A mains-powered alarm panel has to show its electrical ratings on the outside for as long as it is in service. Please design the piece that carries them.

It goes on the right-hand side of a powder-coated steel cabinet, near the bottom. The flat area there starts 2.4 mm from the wall edge, where a bend ends, and runs forward to 83.7 mm, where the cover's rim begins. The cabinet's side is 300 mm high; stay at least 5 mm above its lower edge. The text should read upright from the side.

The panel hangs indoors in the dry and is wiped now and then. Nothing loads the piece. We need 4,000 a year, and the text may change between batches.

Text that changes between batches suits a printed film better than marks in the steel. I use 0.1 mm polyester, which stands wiping, printed flat and die cut, with adhesive to hold it on the paint.

At 65 × 40 mm it fits the flat area with the long side running front to back. Centred 37.5 mm from the cabinet's rear plane, it spans 5 to 70 mm. That keeps it 2.6 mm off the bend, where a film would lift, and 13.7 mm behind the cover's rim. The corners have a 2.5 mm radius, so there is no sharp point for a cloth to catch and peel.

The model, in FreeCAD:

```python
"""Rating label."""

import FreeCAD as App
import Part
from FreeCAD import Vector

LABEL_T, FILM_R = 0.1, 2.5
RATING_LABEL = (65, 40)

length, width = RATING_LABEL
label = Part.makeBox(length, width, LABEL_T, Vector(-length / 2, -width / 2, 0))
corners = [
    e for e in label.Edges
    if abs(e.Vertexes[0].Z - e.Vertexes[1].Z) > LABEL_T / 2
]
result = label.makeFillet(FILM_R, corners)

Part.show(result)
```
